Please design the upper hold-down for a robot's battery. The pack weighs 2.5 kg, measures 120 mm across and 150 mm front to back, and hangs through an opening in a steel chassis plate. Its top stands 24.5 mm above the plate's upper face, which is the datum.

A foam pad, 110 × 30 × 5 mm with its length front to back, lies between pack and hold-down and should be squeezed by 1.5 mm. The plate has four tapped M4 holes, 22 mm apart across and 180 mm apart front to back, centred on the pack. A deck lies 40 mm above the plate.

If the robot falls over, the pack pushes up with 75 N. It's a dry indoor place, and we need 2,000 a year.

A hat-shaped strip of 1.5 mm mild steel does this with four bends and no tooling, laser-cut and powder coated.

The underside of its web must lie 24.5 + 5 − 1.5 = 28 mm above the plate. The legs stand 0.5 mm clear of the pack at each end, and the foam takes up the pack's height tolerance and keeps the steel off its top. The screws' play in their holes is also 0.5 mm each way, so a strap that sits off centre can touch one end of the pack with the flat of its leg. The strip is 40 mm wide, which covers the 30 mm pad and leaves 9 mm beside each screw's centre.

With 75 N spread along the pad, the web bends with about 1.8 N m over a section of 15 mm³. That is 122 MPa against a yield of 235. Bends have an inside radius of one thickness. The 5 mm holes give the M4 screws room for the error of four bends. The top ends 29.5 mm above the plate, well below the deck.

The part in build123d (millimetres):

```python
"""Battery strap. It squeezes its foam pad by 1.5. Z = 0 is the floor under the robot; the plate's upper face lies at z = 89."""

import math
from build123d import *

PLATE_Z = 85
PLATE_T = 4
PLATE_TOP = PLATE_Z + PLATE_T
BATTERY, CRADLE_Z, HOOP_T, FOAM = (120, 150, 74), 33, 1.5, (110, 30, 5)
BATTERY_Z = CRADLE_Z + HOOP_T + FOAM[2]
CRADLE_SCREWS, STRAP_SCREWS = (48, 180), (22, 180)


def grid(pitch, at=(0, 0)):
    """The four corners of a hole pattern."""
    return [(at[0] + sx * pitch[0] / 2, at[1] + sy * pitch[1] / 2) for sx in (-1, 1) for sy in (-1, 1)]


def both_sides(half):
    """The points of a right half, and their mirror image; one on the centre line is not repeated."""
    return half + [(-x, y) for x, y in reversed(half) if x]


def bent(line, t):
    """The section of sheet along a centre line, bent with an inside radius of its thickness."""
    points = [Vector(p) for p in line]
    normals = [Vector(a.Y - b.Y, b.X - a.X).normalized() for a, b in zip(points, points[1:])]
    turns = list(zip([normals[0]] + normals, normals + [normals[-1]]))
    mitres = [(a + b) * (t / 2 / (1 + a.dot(b))) for a, b in turns]
    with BuildSketch() as section:
        Polygon(*[p - m for p, m in zip(points, mitres)], *[p + m for p, m in zip(points, mitres)][::-1], align=None)
        for p, m, (a, b) in list(zip(points, mitres, turns))[1:-1]:
            inside = math.copysign(1, a.cross(b).Z)
            for side, radius in ((inside, t), (-inside, 2 * t)):
                fillet(section.vertices().sort_by_distance(p + m * side)[0], radius)
    return section.sketch


flange_z = PLATE_TOP + HOOP_T / 2
web_z = BATTERY_Z + BATTERY[2] + FOAM[2] - 1.5 + HOOP_T / 2
width = STRAP_SCREWS[0] + 18
screws = grid(STRAP_SCREWS)

leg = BATTERY[1] / 2 + 0.5 + HOOP_T / 2
with BuildPart() as strip:
    with BuildSketch(Plane.YZ.offset(-width / 2)):
        add(bent(both_sides([(CRADLE_SCREWS[1] / 2 + 8, flange_z), (leg, flange_z), (leg, web_z)]), HOOP_T))
    extrude(amount=width, dir=(1, 0, 0))
    with Locations(*[(x, y, flange_z) for x, y in screws]):
        Cylinder(5 / 2, 2 * HOOP_T, mode=Mode.SUBTRACT)

result = strip.part
```
